- A fixing point for a cable clamp under a cross member of a rail cart.
- Clamp: plastic block 36 mm wide across the cables, 30 mm long along them, 29 mm high, held by one central M6 x 35 bolt from below.
- It holds two leads, 10 and 6 mm thick; the load is their weight and some vibration.
- Cross member: closed box section, 50.8 mm wide along the cables, with corner radii of 9.5 mm and a 4.76 mm wall. No access to its inside.
- Yearly need: 24.

The bolt leaves 6 mm beyond the clamp. A tapped hole in the box wall would hold on 4.76 mm and open the tube to damp and dirt. A welded pad of 9.53 mm plate holds the full 6 mm, and the bolt's tip stops 3.5 mm short of the tube.

Its outline comes from the two neighbours. Between its corner radii the box section is flat for only 31.8 mm, so the pad is 30 mm that way, the same as the clamp. Across the cables it is 50 mm, which leaves 7 mm on each side of the clamp. One M6 hole sits in the middle. The pad is laser-cut from plate and tapped before welding.

CAD program (build123d, mm):

```python
"""Clamp pad."""

from build123d import *

PLATE_T = 9.53
CARRIER_W = 50
CLAMP_SIZE = (36, 30, 29)
PX = (1, 0, 0)
PY = (0, 1, 0)
PZ = (0, 0, 1)
UP = (Align.CENTER, Align.CENTER, Align.MIN)


def at(x, y, z, up=PZ, across=None):
    """A place whose z axis points along up."""
    return Plane((x, y, z), x_dir=across or (PY if abs(up[0]) > 0.9 else PX), z_dir=up).location


def rounds(d, length, way, *spots, mode=Mode.ADD):
    with Locations(*[at(*spot, way) for spot in spots]):
        Cylinder(d / 2, length, align=UP, mode=mode)


def holes(d, depth, way, *spots):
    rounds(d, depth, way, *spots, mode=Mode.SUBTRACT)


with BuildPart() as pad:
    Box(CARRIER_W, CLAMP_SIZE[1], PLATE_T, align=UP)
    holes(6, PLATE_T, PZ, (0, 0, 0))

result = pad.part
```
